- Body and handle of a clamping post for a table-tennis net. It encloses the net's roller and guides a thumb plunger.
- Datum: x from the face where the net leaves, y from the mid-plane, z from the post's underside. Room: x to 75, 50 deep.
- Roller: upright at x 25.5, flanges 34.8 across, z 19.8 to 170. The net is 0.5 thick, z 22.5 to 166.5.
- Base plate: meets it at z 18. Two 2.5 mm screws rise 8.4 at (41.8, ±12.8). A plunger guide on the plate rises 5, from x 44.35 to 60.
- Cap: sits on a plane at z 182.5 over the roller's axis, falling 8° outward. Its two hooks, 6 wide, have outer faces at x 6.6 and 44.6 and catch 8 below.
- Plunger: half-round, radius 10.7, flat back at x 46.8. It flares to radius 12.2 between z 175 and 177.3, and must stop after 55 down, under 63 N.
- 400,000 a year, for dry rooms.

The housing has to be chamber, slide and handle at once, so it is one ABS moulding: two halves that open along x, and a long core from each end. The cores need 0.5° of draft. The chamber therefore narrows downward to 36.1 mm, which still clears the 34.8 mm flanges by 0.6 mm all round.

The net's slot belongs to the bottom core. It is 1.6 mm wide at the top and 4.3 mm at the bottom, with rounded edges so that the mesh does not snag. Behind it a funnel opens toward the roll.

A partition separates the net from the plunger, whose flat back slides on its upper part with 0.3 mm of play. Two pads at 45° guide the round side with about 0.3 mm, and their tops catch the flare after 55 mm. Above them the housing is cut away to leave the plunger free for the thumb. Two bosses take the plate's screws, and four finger hollows shape the grip.

CAD program (FreeCAD, mm):

```python
"""Housing."""

import FreeCAD as App
import Part
from FreeCAD import Vector
from math import copysign, cos, pi, radians, sin, tan

DRAFT = 0.5
LEAN = tan(radians(DRAFT))
PLAY, FIT = 0.3, 0.15  # of running and of locating fits
AXIS_X, BARREL_R, FLANK = 25.5, 21, 16.5  # the egg-shaped plan: a circle and two flanks; the back is as the front
BASE_Z = 18
SEAM_Z, SLOPE = 182.5, 8  # the housing's sloping top, at the chamber's axis
OVER_Z = SEAM_Z + 10  # clear above it
CUT_X, CUT_Z, CUT_R, CUT_ROUND = 46.5, 132, 13, 0.8  # the cutaway for the plunger
GRIP_X = 48.5  # where the flanks give way to the grip
GRIP = [(BASE_Z, 67.2), (22, 67), (33, 63.9), (44, 66), (55, 63), (66, 65.3), (77, 62.2), (88, 64.6),
        (98, 61.5), (109, 61.2), (117, 64), (128, 64)]  # height and reach of crests and finger hollows
LIP_W, LIP_ROOT, LIP_DRAFT, LIP_R, LIP_BLEND = 13, 10, 5, 1.8, 4
LIP_Z, LIP_RAKE = 176, 30  # the lip's upper end
WALL, PARTITION = 1.6, 1.6  # at their thinnest, but for 1.3 beside the funnel's bottom and 1.5 behind the finger hollows
SLOT_W, SLOT_Z, SLOT_ROUND, SLOT_BLEND, BRIDGE = 1.6, 170, 0.8, 2, 3  # the net's slot ends above the upper flange and its float
MOUTH_Z = SLOT_Z + SLOT_ROUND  # the slot's rounded end, on the lip's face
FUNNEL_W = SLOT_W + 2 * (MOUTH_Z - BASE_Z) * LEAN  # the slot at its bottom
FUNNEL_ANGLE = 44
SHUT_GAP, SHUT_DRAFT = 2, 3  # the faces on which the two long cores shut, from the chamber's axis at BOSS_Z
CHANNEL_TIP = (62.7, 58.8)  # at the bottom and at the top
PAD_W, PAD_Z, PAD_ANGLE, PAD_GAP = 3, 114, 45, 0.35  # the plunger's upper guides and stops
BOSS_R, BOSS_Z = 2.6, 30
PLATE_SCREWS = [(41.8, 12.8), (41.8, -12.8)]
HOOK_X = (6.6, 44.6)  # the hooks' outer faces
HOOK_W = 6
HOOK_L = 8
BARB_H = 2.5
STEM_X = CUT_X + PLAY
STEM_R = 10.7
COLLAR_X = 44.2
COLLAR_H = 5
SCREW_L = 10
PILOT = 2
SEAM = (Vector(AXIS_X, 0, SEAM_Z), Vector(sin(radians(SLOPE)), 0, cos(radians(SLOPE))))  # a point and the normal
FAR = 600  # larger than the part in every direction


def below(point, normal, offset=0.0):
    """A block that fills all the space under a plane."""
    block = Part.makeBox(FAR, FAR, FAR, Vector(-FAR / 2, -FAR / 2, offset - FAR))
    block.Placement = App.Placement(point, App.Rotation(Vector(0, 0, 1), normal))
    return block


def outline(start, *steps):
    """A wire from start; each step lists the end of a line, or a point on an arc and the arc's end."""
    edges, here = [], Vector(*start)
    for *via, end in steps:
        there = Vector(*end)
        curve = Part.Arc(here, Vector(*via[0]), there) if via else Part.LineSegment(here, there)
        edges.append(curve.toShape())
        here = there
    return Part.Wire(edges)


def rectangle(x, length, width):
    """A rectangle about (x, 0)."""
    x0, x1, y = x - length / 2, x + length / 2, width / 2
    return outline((x0, -y), [(x1, -y)], [(x1, y)], [(x0, y)], [(x0, -y)])


def drafted(plan, z0, z1, angle=DRAFT):
    """A prism from z0 to z1 on plan(inset); its walls close in by angle, or open out if that is negative."""
    inset = abs(z1 - z0) * tan(radians(angle))
    start = plan(0).translated(Vector(0, 0, z0))
    end = plan(inset).translated(Vector(0, 0, z1))
    return Part.makeLoft([start, end], True, True)


def seam_z(x):
    return SEAM_Z - (x - AXIS_X) * tan(radians(SLOPE))


def catch_z(x):
    return seam_z(x) - HOOK_L


def lip_top():
    return Vector(0, 0, LIP_Z), Vector(-sin(radians(LIP_RAKE)), 0, cos(radians(LIP_RAKE)))


def cored_hole(d, depth):
    """A blind hole up from z = 0, drafted about its middle."""
    return Part.makeCone(d / 2 + depth * LEAN * 0.6, d / 2 - depth * LEAN * 0.6, depth)


def egg(start=None, end=None, tip=None, inset=0.0):
    """A post's plan, less inset: round or cut off at start, and rounded to tip or cut off at end."""
    s, c, r = sin(radians(FLANK)), cos(radians(FLANK)), BARREL_R - inset
    x0, x1 = start or AXIS_X + r * s, end or tip - (r - (tip - AXIS_X) * s)
    y0, y1 = [(r - (x - AXIS_X) * s) / c for x in (x0, x1)]
    return outline(
        (x0, -y0),
        [(x1, -y1)],
        [(x1, y1)] if end else [(tip, 0), (x1, y1)],
        [(x0, y0)],
        [(x0, -y0)] if start else [(AXIS_X - r, 0), (x0, -y0)],
    )


def funnel(inset=0.0):
    """The funnel blends into the slot, where the net runs."""
    a, r = radians(FUNNEL_ANGLE), SLOT_BLEND + inset
    xc, yc = WALL - SLOT_BLEND * tan(a / 2), FUNNEL_W / 2 + SLOT_BLEND  # the blend's centre
    x0, y0 = xc + r * sin(a), yc - r * cos(a)
    xm, ym = xc + r * sin(a / 2), yc - r * cos(a / 2)
    y1 = y0 + (AXIS_X - x0) * tan(a)
    return outline(
        (-WALL, yc - r),
        [(xc, yc - r)],
        [(xm, ym), (x0, y0)],
        [(AXIS_X, y1)],
        [(AXIS_X, -y1)],
        [(x0, -y0)],
        [(xm, -ym), (xc, r - yc)],
        [(-WALL, r - yc)],
        [(-WALL, yc - r)],
    )


def smooth_curve(points, first, last):
    """A cubic spline through points at unit steps of its parameter, with the derivatives first and last at its ends."""
    n = len(points) - 1
    ways = [first] + [Vector() for _ in range(n - 1)] + [last]
    for _ in range(30):  # settles the derivatives for which the curvature is continuous
        for k in range(1, n):
            ways[k] = ((points[k + 1] - points[k - 1]) * 3 - ways[k - 1] - ways[k + 1]) * 0.25
    poles = [points[0], points[0] + first * (1 / 3)]
    poles += [points[k] * 2 - points[k + 1] + (ways[k] * 2 + ways[k + 1]) * (1 / 3) for k in range(1, n)]
    poles += [points[n] - last * (1 / 3), points[n]]
    curve = Part.BSplineCurve()
    curve.buildFromPolesMultsKnots(poles, [4] + [1] * (n - 1) + [4], [float(k) for k in range(n + 1)], False, 3)
    return curve


def grip_section(z):
    """The grip's plan at height z, as one smooth curve; its reach swings between the rows of GRIP."""
    (z0, x0), (z1, x1) = next(pair for pair in zip(GRIP, GRIP[1:]) if z <= pair[1][0])
    plan = egg(GRIP_X, tip=x0 + (x1 - x0) * (1 - cos(pi * (z - z0) / (z1 - z0))) / 2)
    rim = Part.Wire(plan.Edges[:3])  # flank, tip and flank
    points = rim.discretize(Number=13)
    s, c = sin(radians(FLANK)), cos(radians(FLANK))
    step = rim.Length / 12
    curve = smooth_curve(points, Vector(c, s, 0) * step, Vector(-c, s, 0) * step)
    back = Part.LineSegment(points[-1], points[0])
    return Part.Wire([curve.toShape(), back.toShape()]).translated(Vector(0, 0, z))


def housing_outside():
    height = Vector(0, 0, OVER_Z - BASE_Z)
    root = LIP_W / 2 + LIP_ROOT * tan(radians(LIP_DRAFT))
    plan = outline((0, -LIP_W / 2), [(LIP_ROOT, -root)], [(LIP_ROOT, root)], [(0, LIP_W / 2)], [(0, -LIP_W / 2)])
    lip = Part.Face(plan.translated(Vector(0, 0, BASE_Z))).extrude(height).common(below(*lip_top()))
    lip = lip.makeFillet(LIP_R, [
        e for e in lip.Edges if e.CenterOfMass.x < LIP_ROOT - 1 and e.CenterOfMass.z > BASE_Z + 1])

    body = Part.Face(egg(end=GRIP_X).translated(Vector(0, 0, BASE_Z))).extrude(height)
    body = body.fuse(lip).removeSplitter()
    back_x = AXIS_X - BARREL_R
    body = body.makeFillet(LIP_BLEND, [  # where the lip meets the barrel
        e for e in body.Edges
        if back_x - 0.1 < e.CenterOfMass.x < back_x + 1.5 and e.CenterOfMass.z > BASE_Z + 1])
    sections = [grip_section(z) for z in range(BASE_Z, GRIP[-1][0] + 1, 2)]
    grip = Part.makeLoft(sections, True, False, False, 8)
    body = body.fuse(grip).removeSplitter()

    turn = radians(90 - SLOPE)
    middle, end = [(CUT_X + CUT_R * (1 - cos(t)), -BARREL_R, CUT_Z - CUT_R * sin(t)) for t in (turn / 2, turn)]
    far_x = end[0] + 20 * cos(radians(SLOPE))
    far_z = end[2] - 20 * sin(radians(SLOPE))
    cutaway = Part.Face(outline(  # cutaway and shoulder
        (CUT_X, -BARREL_R, CUT_Z),
        [middle, end],
        [(far_x, -BARREL_R, far_z)],
        [(far_x, -BARREL_R, OVER_Z)],
        [(CUT_X, -BARREL_R, OVER_Z)],
        [(CUT_X, -BARREL_R, CUT_Z)],
    )).extrude(Vector(0, 2 * BARREL_R, 0))
    body = body.cut(cutaway).common(below(*SEAM))
    return body.makeFillet(CUT_ROUND, [
        e for f in body.Faces
        if f.BoundBox.XMin > CUT_X - 0.1 and f.BoundBox.ZMin > PAD_Z
        for e in f.Edges
        if e.BoundBox.ZLength > 0.01])


def chamber_plan(z, inset=0.0):
    """The net chamber, which narrows from the top down to the bosses."""
    inset += (seam_z(0) - z) * LEAN
    return egg(end=CUT_X - PARTITION - inset, inset=WALL + inset)


def notch():
    """The V in which the funnel meets the chamber. It stands square to the funnel's flanks, so both cores end blunt."""
    vee = Part.makeBox(AXIS_X, 2 * BARREL_R, catch_z(HOOK_X[0]) - BASE_Z, Vector(0, -BARREL_R, BASE_Z))
    for angle in (FUNNEL_ANGLE, -FUNNEL_ANGLE):
        normal = Vector(cos(radians(angle)), sin(radians(angle)), tan(radians(SHUT_DRAFT)))
        vee = vee.common(below(Vector(AXIS_X, 0, BOSS_Z), normal, -SHUT_GAP))
    return vee


def upper_room():
    return drafted(lambda inset: chamber_plan(BOSS_Z, inset), BOSS_Z, OVER_Z, -DRAFT).cut(notch())


def boss_plan(x, y, inset=0.0):
    """A screw boss, round toward the room and running into the corner behind it."""
    r, side = BOSS_R - inset, copysign(1, y)
    k = r * sin(radians(45))
    x1, y1 = x + 3 * BOSS_R, y + side * 3 * BOSS_R
    return outline(
        (x - r, y),
        [(x - k, y - side * k), (x, y - side * r)],
        [(x1, y - side * r)],
        [(x1, y1)],
        [(x - r, y1)],
        [(x - r, y)],
    )


def lower_room():
    """All that opens to the housing's bottom: plunger channel, funnel, and the room round the bosses."""
    draw = (CUT_Z - BASE_Z) * LEAN
    collar_z = BASE_Z + COLLAR_H + PLAY

    wedge = drafted(funnel, BASE_Z, catch_z(HOOK_X[0])).common(notch())

    # the slot's upper end, rounded toward the roll
    bridge = drafted(lambda inset: rectangle(0, 2 * BRIDGE - 2 * inset, LIP_W - 2 * inset),
                     SLOT_Z, OVER_Z, -DRAFT)
    bottom = [e for e in bridge.Edges if e.BoundBox.ZMax < SLOT_Z + 0.01]
    bridge = bridge.makeFillet(SLOT_BLEND, [max(bottom, key=lambda e: e.CenterOfMass.x)])

    room = drafted(lambda inset: chamber_plan(BOSS_Z, inset), BOSS_Z, BASE_Z, -DRAFT)

    # the partition stops short of the base plate's collar
    gap_w = 2 * (PLATE_SCREWS[0][1] - BOSS_R) + 1
    room = room.fuse(drafted(
        lambda inset: rectangle(COLLAR_X, 4 - 2 * inset, gap_w - 2 * inset),
        BASE_Z, collar_z))

    for x, y in PLATE_SCREWS:  # screw bosses in the corners
        room = room.cut(drafted(lambda inset: boss_plan(x, y, inset), BASE_Z, BOSS_Z, -DRAFT))

    # room for the collar's back
    room = room.fuse(drafted(
        lambda inset: egg(COLLAR_X - FIT + inset, CUT_X - inset, inset=WALL + 0.05 + inset),
        BASE_Z, collar_z))

    channel = Part.makeLoft([
        egg(CUT_X - draw, tip=CHANNEL_TIP[0], inset=WALL).translated(Vector(0, 0, BASE_Z)),
        egg(CUT_X, tip=CHANNEL_TIP[1], inset=WALL + draw).translated(Vector(0, 0, CUT_Z)),
    ], True)
    room = room.fuse(channel)

    # guide pads
    pad = drafted(
        lambda inset: rectangle(STEM_X + STEM_R + PAD_GAP + PAD_W / 2, PAD_W - 2 * inset, PAD_W - 2 * inset),
        PAD_Z, CUT_Z, -DRAFT)
    for angle in (-PAD_ANGLE, PAD_ANGLE):
        room = room.cut(pad.rotated(Vector(STEM_X, 0, 0), Vector(0, 0, 1), angle))

    room = room.fuse(wedge).cut(bridge)
    room = room.common(below(Vector(SLOT_ROUND, 0, 0), Vector(-1, 0, 0)))
    room = room.common(below(*lip_top(), -WALL))
    for x, y in PLATE_SCREWS:
        room = room.fuse(cored_hole(PILOT, SCREW_L).translated(Vector(x, y, BASE_Z)))
    return room


def mouth_section(z, width):
    r, y = SLOT_ROUND, width / 2 + SLOT_ROUND
    k = r * sin(radians(45))
    return outline(
        (-r, -y),
        [(0, -y)],
        [(r - k, k - y), (r, r - y)],
        [(r, y - r)],
        [(r - k, y - k), (0, y)],
        [(-r, y)],
        [(-r, -y)],
    ).translated(Vector(0, 0, z))


def side_openings():
    """The slot's rounded mouth, and the window for the cap's outer hook."""
    mouth = Part.makeLoft([mouth_section(BASE_Z, FUNNEL_W), mouth_section(MOUTH_Z, SLOT_W)], True, True)
    # its upper end is as round as its sides
    end = Part.makeCylinder(SLOT_ROUND, LIP_W, Vector(SLOT_ROUND, -LIP_W / 2, MOUTH_Z), Vector(0, 1, 0))
    window = Part.makeBox(
        PARTITION + 2, HOOK_W + 1, BARB_H + 1,
        Vector(CUT_X - PARTITION - 1, -(HOOK_W + 1) / 2, catch_z(HOOK_X[1]) - BARB_H - 1))
    return mouth.cut(end).fuse(window)


housing = housing_outside()
for room in (upper_room(), lower_room(), side_openings()):
    housing = housing.cut(room)

result = housing.removeSplitter()
Part.show(result)
```
